Four such joints tie the two lances of a drone's spray boom to its two cross tubes, all of them carbon tubes of 16 mm outside diameter with a 1 mm wall. The lance runs straight through, and the cross tube meets it at a right angle in the same plane and ends 10 mm from the lance's axis; a water hose and a cable fill the lance, so nothing may pierce it. Each joint takes about 20 N across the lance and up to 40 N along it in flight, gets wet, and must let go of the lance when the boom is taken off, with 400 needed a year. The rear cross tube turns in two bearings, whose flanges stand 38.2 mm from the lances' axes; the joints' ends run against them and keep the boom from sliding sideways.

Nothing may pierce the lance, and thin carbon tube dislikes point loads, so the joint grips both tubes all round. Loads of 40 N allow plastic. I print it in PA12: the crossed bores, slit and nut pockets come in one piece, without the slides that a mould would need.

The sleeve round the lance is 36 mm long and 22 mm across, with a 3 mm wall. The branch reaches 38 mm from the lance's axis, so it holds the cross tube over 28 mm and leaves 0.2 mm of play at the bearing's flange.

A slit 1.2 mm wide runs in the plane of both tubes. Two M3 screws close it beside the lance and two beside the cross tube. Loosening the first pair frees the lance while the others still hold. The screws stand 12.5 mm off the branch's axis and clear both tubes.

Each screw has a round boss of 9.5 mm with a seat for its head and a six-sided pocket for its nut, so one key is enough.

CAD program (OpenSCAD, mm):

```openscad
// Boom tee. The lance runs along y. Two screws draw the slit shut on the lance, and two on the cross tube.

$fn = 96;
eps = 0.01;

LANCE_X = 171;
LANCE_D = 16;
TEE_D = 22;
TEE_RUN = 36;
TEE_BRANCH = 38;
TEE_EAR = 12.5;
TEE_SCREWS = [13, 32];

BOOM_TUBE_HALF = LANCE_X - TEE_D / 2 + 1;
TEE_JAW = 5.5;
TEE_HOLE_D = 3.4;
NUT_FLATS = 5.5;  // ISO 10511

module rod_x(x, d, length) {
    translate([x, 0, 0])
        rotate([0, 90, 0])
            cylinder(d = d, h = length);
}

module rod_y(d, length) {
    rotate([90, 0, 0])
        cylinder(d = d, h = length, center = true);
}

module hexagon(flats, length) {
    cylinder(d = flats / cos(30), h = length, $fn = 6);
}

module at_screws() {
    for (x = TEE_SCREWS, way = [1, -1])
        translate([x, way * TEE_EAR, 0])
            children();
}

module screw_cut() {
    translate([0, 0, TEE_JAW])
        cylinder(d = 6.4, h = 6);
    translate([0, 0, -TEE_JAW - 6])
        hexagon(NUT_FLATS + 0.3, 6);
    cylinder(d = TEE_HOLE_D, h = 2 * TEE_JAW + 2 * eps, center = true);
}

difference() {
    union() {
        rod_y(TEE_D, TEE_RUN);
        rod_x(0, TEE_D - 1, TEE_BRANCH);
        rod_x(TEE_SCREWS[1] - 4, TEE_D + 1, 8);
        at_screws()
            translate([0, 0, -TEE_JAW - 2.5])
                cylinder(d = 9.5, h = 2 * TEE_JAW + 4);
    }
    at_screws() screw_cut();
    rod_y(LANCE_D, TEE_RUN + 2 * eps);
    rod_x(LANCE_X - BOOM_TUBE_HALF, LANCE_D, TEE_BRANCH);
    translate([0, -TEE_RUN, -0.6])
        cube([TEE_BRANCH + eps, 2 * TEE_RUN, 1.2]);
}
```
